Two 2 mm plates lie 58 mm apart and form a drone's flat body; this piece closes one side between them. Measured from the middle of that side, each plate has two slots centred at ±100 mm, 1.2 mm wide, with a straight length of 30 mm and round ends. The slots' mouths, in the plates' inner faces, have 0.5 mm chamfers all round. Corner blocks at both ends have upright grooves that leave 316.7 mm for a sheet that fits the slots. The piece is lowered into the grooves and the lower slots, then the upper plate comes down on it. Blocks and pillars carry the flight loads, so it bears only wind, grass and handling. The yearly need is 400.

With so little load, the slots set the thickness: 1 mm sheet leaves 0.2 mm of play. It is carbon-epoxy, listed as phenolic laminate, and routed flat, which needs no tooling.

The panel is 316 × 58 mm, so it fills the gap between the plates and leaves 0.7 mm in the grooves. Two tabs above and two below, each 30 mm wide, reach 2 mm into the slots and end flush with the plates' outer faces. The piece needs no screws.

A router leaves a radius in an inside corner, which would hold the panel off the plate. A relief of 1.1 mm radius beside each tab's root removes it and lets a 2 mm cutter pass. The tabs' outer corners have 0.5 mm chamfers, which lead them in lengthwise; across the sheet's thickness the slots' chamfered mouths do so. Thus the upper two find their slots when the upper plate is lowered blind.

The part in FreeCAD (millimetres):

```python
"""Side wall."""

import FreeCAD as App
import Part
from FreeCAD import Vector

PLATE_T = 2
PANEL_T = 1
LEAD_IN = 0.5
BODY_GAP = 58
WALL_L = 316
TAB_L, WALL_TABS, TAB_RELIEF = 30, (-100, 100), 1.1


def wall_outline():
    """A wall about its middle, with chamfered tabs above and below and a relief at each tab's root."""
    root = -BODY_GAP / 2
    tip = root - PLATE_T
    half = TAB_L / 2
    edges = []

    # The lower edge and the right end; half a turn gives the rest
    start = Vector(-WALL_L / 2, root, 0)
    for x in WALL_TABS:
        left, right = x - half, x + half
        points = [
            Vector(left, root, 0),
            Vector(left, tip + LEAD_IN, 0),
            Vector(left + LEAD_IN, tip, 0),
            Vector(right - LEAD_IN, tip, 0),
            Vector(right, tip + LEAD_IN, 0),
            Vector(right, root, 0),
        ]
        relief_start = Vector(left - 2 * TAB_RELIEF, root, 0)
        relief_end = Vector(right + 2 * TAB_RELIEF, root, 0)

        edges.append(Part.LineSegment(start, relief_start).toShape())
        edges.append(Part.Arc(relief_start,
                              Vector(left - TAB_RELIEF, root + TAB_RELIEF, 0),
                              points[0]).toShape())
        for a, b in zip(points, points[1:]):
            edges.append(Part.LineSegment(a, b).toShape())
        edges.append(Part.Arc(points[-1],
                              Vector(right + TAB_RELIEF, root + TAB_RELIEF, 0),
                              relief_end).toShape())
        start = relief_end

    corner = Vector(WALL_L / 2, root, 0)
    edges.append(Part.LineSegment(start, corner).toShape())
    edges.append(Part.LineSegment(corner, Vector(WALL_L / 2, -root, 0)).toShape())

    edges += [e.rotated(Vector(0, 0, 0), Vector(0, 0, 1), 180) for e in edges]
    return Part.Face(Part.Wire(edges))


wall = wall_outline().extrude(Vector(0, 0, PANEL_T))

result = wall
Part.show(result)
```
